Opposite each large joint drive of a rover, the moving link also runs on a plain pivot fixed to the chassis. This part is that pivot.

Distances are from the face of the fixed plate:
- The plate is 12 mm thick, with a 24 mm bore and six M5 clearance holes on a 52 mm circle.
- A spherical plain bearing slides on. Its inner ring has a 20 mm bore, is 16 mm wide and starts at 10 mm.
- The bearing's housing, 88 mm across, moves with the link. Its face is also at 10 mm.
- Radial load: up to 9.5 kN, while the link rocks through as much as 198 degrees.
- Low mass matters. 24 a year.

There are 10 mm between the fixed plate and the moving housing. The flange uses 9 of them, for thread depth, and leaves 1 mm to run clear. A 31 mm neck bridges that last millimetre and gives the inner ring its shoulder.

The load acts in the middle of the ring, 8 mm from the shoulder: 9,500 x 8 = 76 N m. The 20 mm journal has a 12 mm bore, so the stress is 76,000 / 684 = 111 MPa, low for 7075-T6. Behind the journal the bore opens to 17 mm to save weight. Carried through, it would leave a wall of only 1.5 mm, so it narrows 5 mm before the shoulder.

A 3.5 mm pilot centres the stub in the plate. Six blind pockets between the screws lighten the flange. Journal and flange are turned in one chucking, to run square to each other.

The part in CadQuery (millimetres):

```python
"""Short stub."""

import cadquery as cq

LEAD_IN = 0.4
SLIP = 0.04
FLOAT = 0.02  # a bearing ring that slides: journal g6, seat G7
STUB_POCKETS = (62, 6, 14, 7)
PIVOT_BORE = 20
PIVOT_INNER_W = 16
STUB_D = 80
STUB_T = 9
STUB_PCD = 52
STUB_SCREWS = 6
STUB_PILOT = 24
SHORT_NECK = 1
STUB_NECK_D, STUB_BORE = 31, 17
JOURNAL_BORE, JOURNAL_ROOT = 12, 5  # a stub's bore narrows this far short of its journal


def drill(pcd, count, d, depth, start=0):
    """A ring of holes on a bolt circle, from the flange's lower face up."""
    return cq.Workplane("XY").polarArray(pcd / 2, start, 360, count).circle(d / 2).extrude(depth)


neck = SHORT_NECK

journal, shoulder = PIVOT_BORE - FLOAT, STUB_T + neck
step, tip = shoulder - JOURNAL_ROOT, shoulder + PIVOT_INNER_W
pilot = STUB_PILOT - SLIP

# Half section. Square outer corners get a lead-in.
outline = [
    (STUB_BORE / 2, -3.5 + LEAD_IN),
    (STUB_BORE / 2 + LEAD_IN, -3.5),
    (pilot / 2 - LEAD_IN, -3.5),
    (pilot / 2, -3.5 + LEAD_IN),
    (pilot / 2, 0),
    (STUB_D / 2 - LEAD_IN, 0),
    (STUB_D / 2, LEAD_IN),
    (STUB_D / 2, STUB_T - 1),
    (STUB_D / 2 - 1, STUB_T),
    (STUB_NECK_D / 2, STUB_T),
    (STUB_NECK_D / 2, shoulder - LEAD_IN),
    (STUB_NECK_D / 2 - LEAD_IN, shoulder),
    (journal / 2, shoulder),
    (journal / 2, tip - LEAD_IN),
    (journal / 2 - LEAD_IN, tip),
    (JOURNAL_BORE / 2 + LEAD_IN, tip),
    (JOURNAL_BORE / 2, tip - LEAD_IN),
    (JOURNAL_BORE / 2, step + LEAD_IN),
    (JOURNAL_BORE / 2 + LEAD_IN, step),
    (STUB_BORE / 2, step),
]

pcd, count, d, depth = STUB_POCKETS
result = (
    cq.Workplane("XZ")
    .polyline(outline)
    .close()
    .revolve(360, (0, 0, 0), (0, 1, 0))
    .cut(drill(STUB_PCD, STUB_SCREWS, 5, STUB_T))
    .cut(drill(pcd, count, d, depth, start=180 / STUB_SCREWS))
)
```
